Floor and roof of an electrical cabinet should be one and the same piece, turned over: 24 a year.

The cabinet's shell is a 2 mm sheet folded round the back and both sides, 990 mm wide and 305 deep outside. At the front its edges turn inward by 40 mm, which leaves an opening 910 mm wide. The piece closes the shell's end and is welded to it all round.

At the front the door presses on a foam strip, 8 mm wide, that runs round the opening. Along this piece the strip lies from 19 to 27 mm above the cabinet's outer end face, flush with the shell's turned-in edges. The workshop is dusty, so the strip needs an unbroken, flat seat.

The foam strip asks for more than a flat lid: it needs a front face between the shell's turned-in edges. So the front edge is folded up into a lip. The bend takes the first 4 mm, and the lip ends at 30 mm, so the strip from 19 to 27 lies wholly on flat metal.

The lip is 909 mm long in an opening of 910. Half a millimetre at each end lets it drop in and is small enough to weld shut. Short reliefs at the ends of the bend keep the sheet from tearing, and the weld fills those too. The strip crosses the seams at both ends of the lip, so their welds must be ground flush at the front before it is stuck on.

The plate itself is 990 x 305 mm and covers the shell's end, with 4 mm corners to follow the shell's bends. DC01, 2 mm thick like the shell, folds and welds cleanly. One laser blank and one bend make it. It is symmetrical about its middle, so it serves as floor or roof.

The model, in CadQuery:

```python
"""Cabinet cap. The floor; turned over, the roof. Its lip closes the front between the shell's returns."""

import cadquery as cq

SHEET, SHEET_R = 2, 2
CAB_X = (1005, 1310)
CAB_Y = (-1160, -170)
CAB_RETURN = 40
CAB_LIP = 30
CAB_MID_Y = sum(CAB_Y) / 2

front, lip = CAB_X[1], CAB_Y[1] - CAB_Y[0] - 2 * CAB_RETURN - 1
bend = SHEET + SHEET_R

cap = (
    cq.Workplane("XY", origin=(sum(CAB_X) / 2, CAB_MID_Y, 0))
    .rect(CAB_X[1] - CAB_X[0], CAB_Y[1] - CAB_Y[0])
    .extrude(SHEET)
    .edges("|Z")
    .fillet(bend)
)

# bend reliefs, which the weld fills
reliefs = cq.Workplane("XY", origin=(front - 1.5 * SHEET, CAB_MID_Y, 0)).rect(3 * SHEET, lip + 2 * SHEET).extrude(SHEET)

# Sheet folded up along the front with inside radius SHEET_R.
folded = (
    cq.Workplane("XZ", origin=(0, CAB_MID_Y, 0))
    .moveTo(front - CAB_RETURN, 0)
    .lineTo(front - bend, 0)
    .tangentArcPoint((front, bend), relative=False)
    .lineTo(front, CAB_LIP)
    .lineTo(front - SHEET, CAB_LIP)
    .lineTo(front - SHEET, bend)
    .tangentArcPoint((front - bend, SHEET), relative=False)
    .lineTo(front - CAB_RETURN, SHEET)
    .close()
    .extrude(lip / 2, both=True)
)

result = cap.cut(reliefs).union(folded)
```
